- Holds a live brass current block inside the aluminium carrier of a robot welding torch, and insulates it.
- Datum: the front shoulder of the block's 34.08 mm body, which runs 47 mm back.
- A hand nut with a 39 mm bore turns over the first 14 mm.
- A threaded ring of 38.3 mm bore, with its back face at 25 mm, pushes this part backward.
- The carrier's 42 mm bore begins at 27.2 mm. A sleeve, 41.9 x 36 mm, stops this part at 47 mm.
- A 5 mm insulating pin at 28.5 mm, on top, runs from block to carrier and stops rotation.
- Crash at the nozzle, 261 mm ahead of the datum: 110 N sideways, or 420 N backward at 38 mm off the axis.
- 500 A at some 40 V; warm, damp.
- 400 a year.

The wall has to insulate, carry a crash and keep its size in damp, so I take wound phenolic laminate tube and turn it.

The bore is 34 mm, a press fit of 0.08 mm on the block, pushed on until it meets the block's shoulder. Outside there are two diameters. The front 25 mm is 38 mm across and clears nut and ring. Behind it the part is 41.95 mm and should slide into the carrier. As drawn it won't: the press fit on the block swells it by 0.08 x 2 x 34 x 42 / (0.7 x 34² + 1.3 x 42²) = 0.07 mm, to 42.02 mm in a 42 mm bore. This diameter must be turned to 41.88 mm, which comes to 41.95 mm on the block. The step between them is what the ring pushes on, so the block is clamped endwise without a screw near live metal.

A side crash puts 110 N x 0.298 m = 33 N m on the 19.8 mm that the carrier supports. The edge pressure is 6 x 32,700 / (42 x 19.8²) = 12 MPa, which laminate stands. The pin's hole is reamed through the thicker rear wall.

The part in CadQuery (millimetres):

```python
"""Body insulator B. Z runs back and X is up; the datum, the block's front shoulder, lies at z = -15."""

import cadquery as cq

SLIP = 0.05  # play of a pilot or a slide, on the diameter
BLOCK_D = 34
BLOCK_SHOULDER_Z = -21
BLOCK_L = 26
KEY_PIN_D = 5
KEY_PIN_Z = 7.5
CLAMP_BORE = 38
PILOT_D = 42
COUPLING_B = 6
LOCK_Z = 10
INSULATOR_B_END = COUPLING_B + BLOCK_L

key_pin_hole = (
    cq.Workplane("YZ", origin=(PILOT_D / 2, 0, COUPLING_B + KEY_PIN_Z))
    .circle(KEY_PIN_D / 2)
    .extrude(-6)
)

result = (
    cq.Workplane("XY", origin=(0, 0, COUPLING_B + BLOCK_SHOULDER_Z))
    .circle(CLAMP_BORE / 2)
    .extrude(LOCK_Z - COUPLING_B - BLOCK_SHOULDER_Z)
    .faces(">Z").workplane()
    .circle((PILOT_D - SLIP) / 2)
    .extrude(INSULATOR_B_END - LOCK_Z)
    .faces("<Z or >Z").edges().chamfer(0.4)
    .faces(">Z").workplane()
    .hole(BLOCK_D)
    .faces("<Z").edges(cq.selectors.RadiusNthSelector(0)).chamfer(0.3)
    .cut(key_pin_hole)
)
```
